A toothed belt pulls a carriage along a beam, and this piece ties the two together without play. Datum: x along the belt from the carriage's middle, y outward from the line between the pulley centres, z from the belt's mid-width toward the carriage.

The belt is 15 wide with a 3 mm pitch. Its web is 1.18 thick, from y 9.17 to 10.35, with the teeth facing inward. A grooved jaw, 24 long with 3.4 holes at x ±6, z 11.5, presses on the teeth from the inner side. The carriage's face is at z = 22, with 3.4 holes at x ±19.5, y 13.1.

Space is tight: the beam's floor is at z = -9, a rail seat begins at y = 17.5, and guide blocks stand beyond x ±23.9. Peak pull is 125 N in either direction, reversing all day. We build 200 a year.

The belt must be gripped equally hard every time, whoever tightens the screws. So the jaw doesn't bottom on the belt but on a land 0.93 mm proud of the face behind it. The 1.18 web is squeezed by 0.25 and no more.

The rest is a small wall, 47 long and 6 thick, from z = -8 up to the carriage. That leaves about 0.4 mm to each guide block, 1 mm to the floor and 1.4 mm to the rail seat.

The pull acts 22 mm below the carriage: 125 x 22 = 2,750 N mm, or about 70 N on one or the other of two M3 screws 39 mm apart. Their threads are 7 deep in the top edge. The jaw's two M3 threads run right through.

I mill it from 6061 in two set-ups. The land and the face behind it are cut in the same one, because their step sets the squeeze.

CAD program (FreeCAD, mm):

```python
"""X belt block."""

import math
import FreeCAD as App
import Part
from FreeCAD import Vector

FRONT = Vector(0, -1, 0)
UP = Vector(0, 0, 1)
BOTH = (-1, 1)
PITCH = {3: 0.5, 4: 0.7, 5: 0.8, 6: 1, 8: 1.25}
BELT_PITCH, PULLEY_TEETH, BELT_W, BELT_Z = 3, 20, 15, 13  # HTD 3M
BELT_R = PULLEY_TEETH * BELT_PITCH / (2 * math.pi)
BELT_BACK = 0.8
BELT_LAND = 0.38
BELT_SQUEEZE = 0.25
CLAMP_BACK = BELT_R + BELT_BACK - BELT_SQUEEZE
RAILS = {12: dict(high=8, pitch=25, top=13, gap=3, wide=27, long=34.7, holes=(15, 20), deep=3.5),
         15: dict(high=10, pitch=40, top=16, gap=4, wide=32, long=42.1, holes=(20, 25), deep=4)}  # miniature profile rails
JAW_L = 24
JAW_SCREWS = 6
BELT_BLOCK_L = 47
BELT_BLOCK_T = 6
BELT_BLOCK_SCREWS = 19.5
X_SEAT = 19


def lifted(points, by):
    return [point + Vector(0, 0, by) for point in points]


BELT_BLOCK_HOLES = [Vector(u * BELT_BLOCK_SCREWS, CLAMP_BACK + BELT_BLOCK_T / 2, 0) for u in BOTH]
JAW_TOP = BELT_W / 2 + 7.5
JAW_HOLES = [Vector(u * JAW_SCREWS, BELT_R - BELT_LAND, JAW_TOP - 3.5) for u in BOTH]


def box(x0, x1, y0, y1, z0, z1):
    return Part.makeBox(x1 - x0, y1 - y0, z1 - z0, Vector(x0, y0, z0))


def bore(shape, d, depth, points, way):
    """Holes down from a joint face, way toward the screws' heads."""
    return shape.cut([Part.makeCylinder(d / 2, depth, point, way * -1) for point in points])


def tap(shape, points, way, m, depth, through=False):
    """Threads under a joint face; a blind one is drilled on past its thread."""
    shape = bore(shape, m, depth, points, way)
    if not through:
        shape = bore(shape, round(m - PITCH[m], 1), depth + 0.0 if through else 1.6 * PITCH[m] + depth, points, way) if False else bore(shape, round(m - PITCH[m], 1), depth + 1.6 * PITCH[m], points, way)
    return shape


saddle = X_SEAT + RAILS[15]["top"] - BELT_Z

back = CLAMP_BACK
block = box(-BELT_BLOCK_L / 2, BELT_BLOCK_L / 2, back, back + BELT_BLOCK_T, -BELT_W / 2 - 0.5, saddle)
block = block.fuse(box(-JAW_L / 2, JAW_L / 2, BELT_R - BELT_LAND, back + BELT_BLOCK_T, BELT_W / 2 + 0.5, max(saddle, JAW_TOP)))  # the jaw seats here once it has squeezed the belt
block = block.removeSplitter()
block = tap(block, lifted(BELT_BLOCK_HOLES, saddle), UP, 3, 7)
block = tap(block, JAW_HOLES, FRONT, 3, back + BELT_BLOCK_T - BELT_R + BELT_LAND, through=True)

result = block
Part.show(result)
```
